- Two of these flank the lever that locks a lifter's turning head. They hold its pivot pin and take the side load from its nose.
- Datum: the pivot pin's axis, 10 mm diameter; "forward" is toward the index disc.
- Lever: 10 mm thick, between lugs 12 mm apart. Its nose lies 30 to 52 mm forward and rises to 26 mm.
- Disc: it lies 26 to 56 mm forward, with its rim at 18 mm, and must turn free of the lugs. The nose locks it by standing 8 mm deep in a notch of the rim.
- Yoke above: a floor with its underside at 99 mm, and the front plate's lower edge at 66 mm, from 10 to 22 mm forward.
- A 12 mm filler plate between the lugs joins them to the yoke behind and above the nose.
- Load: 970 N sideways on the nose, 22 mm above the pin.
- Oil and glass dust. 240 a year.

If only the pin held the lever, the nose's side load would twist the lever on it. So each lug runs forward beside the nose and supports it close to the disc. The jaw's top is at 15 mm, 3 mm under the rim.

The nose is pushed at 22 mm and supported at 15 mm, so the lug takes 970 × 22/15 = 1.4 kN. The jaw stands 30 mm out from the filler and is 31 mm high. In 8 mm S355 the load, 19 mm out, gives 27 N m over 331 mm³, about 80 MPa.

Above, the outline steps round the front plate's lower edge and ends flat against the yoke floor, where it is welded. It is also welded to the filler. The lower corners are rounded because hands work the lever there.

The profile is cut by laser. The pin hole is reamed 0.03 mm under size after welding, in line through both lugs, so the pin presses in. The lug is powder coated with the yoke.

The model, in CadQuery:

```python
"""Latch lug, lying flat: the pivot pin's axis is z, forward is -x and up is +y."""

import cadquery as cq

TIGHT = 0.03

HUB_Z = -143
TOP_FRONT = -92
YOKE_LOW = -187
HUB_PLATE_T = 12
HUB_PLATE_DOWN = 77
HUB_X = TOP_FRONT - HUB_PLATE_T
LATCH = (-82, -286)
NOSE_FRONT = -52
LUG_T = 8
LUG_REAR = 44
JAW_TOP = 15
LUG_NOTCH = [(HUB_X - LATCH[0], HUB_Z - HUB_PLATE_DOWN - LATCH[1]), (TOP_FRONT - LATCH[0], HUB_Z - HUB_PLATE_DOWN - LATCH[1]), (TOP_FRONT - LATCH[0], YOKE_LOW - LATCH[1]), (LUG_REAR, YOKE_LOW - LATCH[1])]
LATCH_LUG = [*LUG_NOTCH, (LUG_REAR, 36, 10), (8, -16, 14), (NOSE_FRONT, -16, 14), (NOSE_FRONT, JAW_TOP, 3), (HUB_X - LATCH[0], JAW_TOP, 2)]


def plate(corners, thickness):
    """A polygonal plate; a corner's third number is its radius."""
    body = cq.Workplane("XY").polyline([c[:2] for c in corners]).close().extrude(thickness)
    for x, y, r in (c for c in corners if len(c) > 2):
        body = body.edges("|Z").edges(cq.selectors.NearestToPointSelector((x, y, thickness / 2))).fillet(r)
    return body


result = (
    plate(LATCH_LUG, LUG_T)
    .faces(">Z")
    .workplane(origin=(0, 0, LUG_T))
    .hole(10 - TIGHT)
)
```
